A robot's hand turns about a standing shaft by walking its motor's belt round a fixed pulley, and this is that pulley. Heights count from the bearing's inner ring on which it sits, 23.8 mm across; a flange that turns with the hand lies level with that face, out to 58 mm diameter.

The shaft is 20 mm with a 2 x 2 x 6 key standing 0.8 mm proud. An M20 x 1 nut, 28 mm across with a 25 mm nose, clamps the pulley. The belt is HTD 3M, 6 mm wide, from a 20-tooth pinion with teeth 1 to 8.5 mm up; the ratio is 3:1, without backlash.

The pulley must also limit the hand to 181° either way. A 6 mm peg hangs down to 4 mm from a dog on the hand, on a 22 mm arm pivoted 40 mm from the axis. The arm passes 10 mm up. With the hand at mid-travel, the pivot stands 74.7° anticlockwise from the key, seen from above. A crash pushes the peg with 1.4 kN. 150 a year, for clean-room air.

Two jobs share one disc, 9.5 mm high. I turn it from 7075, cut 60 zero-gap grooves 7.5 mm long, broach the keyway and hard anodise it. A 23.5 mm foot, 1 mm high, touches only the inner ring and lifts the rest off the turning flange. One 60 mm flange guides the belt above.

The top is recessed to 49 mm for the nut. In its floor runs an arc groove 10 mm wide and 3.5 mm deep, interrupted by a 2.5 mm web that pushes the peg. The width lets the peg move outward as its dog swings. If only the floor held the web, bending would be 1,400 x 2 / (10 x 2.5² / 6) = 270 MPa, which 7075 bears.

The crash torque, 1.4 kN x 19.5 mm = 27 N m, would crush the small key. The nut must therefore clamp with about 8 kN, so that friction carries it. That needs a test.

The model, in FreeCAD:

```python
"""Yaw pulley."""

import math
import FreeCAD as App
import Part
from FreeCAD import Vector

BEARING_BORE, BEARING_RING = 20, 23.8  # 6804; ring is the outside of its inner ring
KEY_SMALL = (2, 6, 1.2)
HTD = {3: (0.38, 0.9, 1.25)}  # pitch line over the tips, radius of the belt's teeth, groove depth
SLIP = 0.02
BELT_FLANGE_OVER = 3
LINK_1_ANGLE = 174.8
UPPER_HAND_ANGLE = 233
YAW_NUT_ROOM = 49
DECK_Z = (12.5, 17.5)
SLEEVE_FLANGE = (58, 7)
SLEEVE_TOP = DECK_Z[1] + SLEEVE_FLANGE[1]
YAW_TEETH_Z = 25.5
YAW_HUB_H = 7
HAND_BELT_PITCH, HAND_BELT_TEETH = 3, 60
HAND_PINION_WIDTH = 7.5
YAW_GROOVE = (10, 2.5, 3.5)
YAW_DOG_ANGLE = 16.5
YAW_GROOVE_R, YAW_WEB_ANGLE = (YAW_NUT_ROOM - YAW_GROOVE[0]) / 2, UPPER_HAND_ANGLE - LINK_1_ANGLE + YAW_DOG_ANGLE + 180
YAW_GROOVE_END = math.degrees(math.asin(sum(YAW_GROOVE[:2]) / 2 / YAW_GROOVE_R))  # from the middle of the web to the centre of each round end
Z = Vector(0, 0, 1)


def disc(d, z0, z1):
    return Part.makeCylinder(d / 2, z1 - z0, Vector(0, 0, z0))


def abutment(ring):
    """A shoulder that bears on the inner ring only."""
    return round(ring - 0.3, 1)


def keyway_top(key, d):
    return d / 2 - key[2] + key[0] + 0.2


def keyway(key, d, z0, z1):
    return Part.makeBox(keyway_top(key, d), key[0], z1 - z0, Vector(0, -key[0] / 2, z0))


def tip_d(pitch, teeth):
    return round(pitch * teeth / math.pi - 2 * HTD[pitch][0], 2)


def toothed(pitch, teeth, z0, z1):
    """A toothed wheel between two heights, with a groove half a tooth from +x."""
    _, groove, depth = HTD[pitch]
    r = tip_d(pitch, teeth) / 2
    centre = r - depth + groove  # of the groove's round bottom
    mouth = math.sqrt(r ** 2 - groove ** 2)
    step = 360 / teeth
    half = math.radians(step / 2)
    edges = []
    for i in range(teeth):
        turn = App.Rotation(Z, (i + 0.5) * step)
        a, b, c, d, e, land = [turn.multVec(Vector(x, y, z0)) for x, y in (
            (mouth, -groove), (centre, -groove), (centre - groove, 0), (centre, groove), (mouth, groove),
            (r * math.cos(half), r * math.sin(half)))]
        following = App.Rotation(Z, (i + 1.5) * step).multVec(Vector(mouth, -groove, z0))
        edges += [
            Part.LineSegment(a, b).toShape(),
            Part.Arc(b, c, d).toShape(),
            Part.LineSegment(d, e).toShape(),
            Part.Arc(e, land, following).toShape(),
        ]
    return Part.Face(Part.Wire(edges)).extrude(Vector(0, 0, z1 - z0))


def arc_slot(r, width, start, end, z, depth):
    """A round-ended slot along an arc about z, from z downward."""
    def round_end(angle, first):
        a = math.radians(angle)
        centre = Vector(r * math.cos(a), r * math.sin(a), z)
        return Part.makeCircle(width / 2, centre, Z, first, first + 180)

    middle = Vector(0, 0, z)
    wire = Part.Wire([
        Part.makeCircle(r + width / 2, middle, Z, start, end),
        round_end(end, end),
        Part.makeCircle(r - width / 2, middle, Z, start, end),
        round_end(start, start + 180),
    ])
    return Part.Face(wire).extrude(Vector(0, 0, -depth))


wheel, foot = (HAND_BELT_PITCH, HAND_BELT_TEETH), YAW_TEETH_Z - SLEEVE_TOP
top = foot + HAND_PINION_WIDTH

part = toothed(*wheel, foot, top).multiFuse([
    disc(abutment(BEARING_RING), 0, foot),
    disc(round(tip_d(*wheel) + BELT_FLANGE_OVER), top, top + 1),
]).removeSplitter()
part = part.cut(disc(BEARING_BORE + SLIP, 0, YAW_HUB_H))
part = part.cut(disc(YAW_NUT_ROOM, YAW_HUB_H, top + 1))
part = part.cut(keyway(KEY_SMALL, BEARING_BORE, 0, YAW_HUB_H))
part = part.cut(arc_slot(
    YAW_GROOVE_R, YAW_GROOVE[0],
    YAW_WEB_ANGLE + YAW_GROOVE_END - 360, YAW_WEB_ANGLE - YAW_GROOVE_END,
    YAW_HUB_H, YAW_GROOVE[2],
))

result = part.removeSplitter()
Part.show(result)
```
